Five short pillars stand on a robot's steel shelf, each on a 6.6 mm hole in its 4 mm plate. Three of them carry a second 4 mm plate, with holes of the same size, whose underside is 66 mm above the shelf; on it rests a cargo bay with 10 kg of goods. The other two stand free and end the travel of a turning door: a rubber sleeve of 13 mm bore and 40 mm length is pushed over each, and the door's arm meets it 27 mm above the shelf with 22 N from its motor. One kind for both jobs is wanted, 7,500 a year.

Both jobs ask for a round pillar that one screw holds from below, so one turned piece does them: 14 mm drawn bar in 6061, faced to 66 mm and tapped M6 at both ends.

The diameter comes from the sleeve. On 14 mm its 13 mm bore is stretched by 1 mm and stays put without glue. Chamfers of 0.5 mm help it on.

The threads are 15 mm deep, so a 16 mm screw through a 4 mm plate engages by 12 mm, two diameters, and doesn't bottom.

Strength is ample. As a door stop the pillar is bent by 22 × 27 = 600 N mm at its foot. Even with the thread's core taken out, the section has 260 mm³, so that is 2.3 MPa. The 100 N of goods are nothing to the three under the bay. On the free pillars the upper thread stays unused, the price of a single kind.

The model, in OpenSCAD:

```openscad
// Bay spacer. The door's two stop posts are the same piece.

$fn = 96;

PLATE_T = 4;  // thickness of the shelf, and of the plate under the bay
SHELF_TOP = 490;
BAY_Z0 = 567;
BAY_FOOT_H = 7;
BAY_PLATE_Z = BAY_Z0 - BAY_FOOT_H - PLATE_T;
LEAD_IN = 0.5;
SPACER_D = 14;
END_THREAD = 15;

diameter = SPACER_D;
length = BAY_PLATE_Z - SHELF_TOP;
eps = 0.01;

// Round bar with both ends chamfered.
module bar(d, length, lead_in) {
    r = d / 2;
    rotate_extrude()
        polygon([
            [0, 0],
            [r - lead_in, 0],
            [r, lead_in],
            [r, length - lead_in],
            [r - lead_in, length],
            [0, length]
        ]);
}

difference() {
    bar(diameter, length, LEAD_IN);
    translate([0, 0, -eps])
        cylinder(d = 6, h = END_THREAD + eps);
    translate([0, 0, length - END_THREAD])
        cylinder(d = 6, h = END_THREAD + eps);
}
```
